This part sits on the right edge of a carriage plate. It hits the shock absorbers at both ends of the stroke, and a second carriage hangs from it on a rod.

Positions run outward from the plate's edge, back from its front face, and down from its top.
- The plate is 10 mm thick. Its edge has M4 threads 10 deep, 5 back, at 5 and 15 down.
- A plastic bush (body 10 x 12, flange 12 x 2) is pressed in from below, 12 out and 15 back. Its flange seats a spring at 22 down.
- A 6 mm rod slides through the bush. Its 9 mm washer lands on the part's top, at 0 down.
- Absorber plungers, 8.6 mm across, meet it from above and below, 35.5 out and 15 back.
- Impact: 300 N on average; design for 600 N.
- The column stands 44 back.
- Behind the plate, a spacer stands 2 mm out past its edge, 10 to 20 back, from 20 down.

Indoor use, 150 a year.

One block does both jobs: 43 mm long, 28 deep and 20 high, milled from 6061-T6. The height follows from the spring seat less the 2 mm flange. The length carries the plunger's face with 3 mm to spare, and 16 mm stays free to the column. The underside lies level with the spacer's top, and a plain block would overlap it by 2 mm with no gap. So a step 0.5 mm deep and 3 mm wide runs there, along the inner edge from 9 mm back to the rear. Its closed corner may keep the radius of a 4 mm cutter.

The absorber pushes 35.5 mm out from the plate, so 600 N gives 21.3 N m. The block tips about its upper or lower edge, and the far screw, with a 15 mm lever against 5, takes 21,300 x 15 / 250 = 1.28 kN. An M4 would hold that. The push also passes 10 mm behind the screws, a 6 N m twist. Friction must hold it: each screw's share is 300 N along the push and 6,000 / 10 = 600 N across it, 670 N together. At a friction of 0.15 that needs 4.5 kN of clamp per screw, and an M4 gives about 4 kN in class 8.8 and 2.8 kN in stainless. So with M4 screws the joint would slip at 600 N, and two M5 x 50 screws of class 8.8 hold the block instead. At 5.5 N m each clamps with some 5.5 kN and holds 825 N. They reach 7 mm into the plate, whose designer is asked for M5 threads 10 deep in place of the two M4 threads in this edge. The joint must still be torqued, locked and tested.

The screws run lengthwise through the block in 5.5 mm holes. Their heads stand 5 mm out from its outer end, as counterbores 9 mm wide would leave only 0.5 mm of wall at the front, top and bottom. The holes end 7.75 mm back, 2.25 mm short of the bush's bore, so both plungers meet whole metal.

The bush's bore is 12.5 mm deep from below. Above it a 6.8 mm hole passes the rod and leaves a ledge under the washer.

The model, in build123d:

```python
"""Striker lug.

x runs out from the plate's edge and y back from its front face.
z runs up from the lug's underside, which lies 20 mm below the plate's top.
"""

from build123d import *

DOWN = Vector(0, 0, -1)
BACK = Vector(0, 1, 0)
RIGHT = Vector(1, 0, 0)
HANGING = (Align.CENTER, Align.CENTER, Align.MAX)
CLEARANCE = {3: 3.4, 4: 4.5, 5: 5.5, 6: 6.6}
lead_in = 0.5
plate = 10
block_h = 24
carriage_w, carriage_h, carriage_z = 164, 85, 276
carriage_top = carriage_z + carriage_h
carriage_back = -block_h - plate
carriage_front = carriage_back - plate
lug_h = 20
lug_d = 28
striker_reach = 43
lug_z = carriage_top - lug_h
lug_screw_z = [lug_z + 5, lug_z + 15]
# A step clears the spacer, whose top lies level with the lug's underside
relief_w, relief_h, relief_front = 3, 0.5, 9
link_x = 94
link_y = -block_h - plate / 2
link_bush_d = 10
link_bush_l = 12
link_way_d = 6.8


def facing(point, out):
    """A place whose z axis points the way `out`."""
    return Plane(origin=point, x_dir=BACK if abs(Vector(out).X) > 0.5 else RIGHT, z_dir=out).location


def drill(points, out, diameter, depth):
    """Plain holes in a face that looks the way `out`."""
    with Locations(*[facing(p, out) for p in points]):
        Cylinder(diameter / 2, depth, align=HANGING, mode=Mode.SUBTRACT)


def seat(points, out, diameter, depth):
    """Bores with a lead-in."""
    drill(points, out, diameter, depth)
    with Locations(*[facing(p, out) for p in points]):
        Cone(diameter / 2, diameter / 2 + lead_in, lead_in, align=HANGING, mode=Mode.SUBTRACT)


def block(x, y, z, mode=Mode.ADD):
    """A box between the limits given on each axis."""
    with Locations((min(x), min(y), min(z))):
        Box(abs(x[1] - x[0]), abs(y[1] - y[0]), abs(z[1] - z[0]), align=Align.MIN, mode=mode)


side = 1
reach = striker_reach

with BuildPart() as part:
    block((0, side * reach), (0, lug_d), (0, lug_h))
    block((0, side * relief_w), (relief_front, lug_d), (0, relief_h), Mode.SUBTRACT)
    # M5 x 50 screws of class 8.8, with their heads on the outer end
    drill([(side * reach, plate / 2, z - lug_z) for z in lug_screw_z], RIGHT * side, CLEARANCE[5], reach)
    centre = [(side * (link_x - carriage_w / 2), link_y - carriage_front, 0)]
    seat(centre, DOWN, link_bush_d, link_bush_l + lead_in)
    drill(centre, DOWN, link_way_d, lug_h)

result = part.part
```
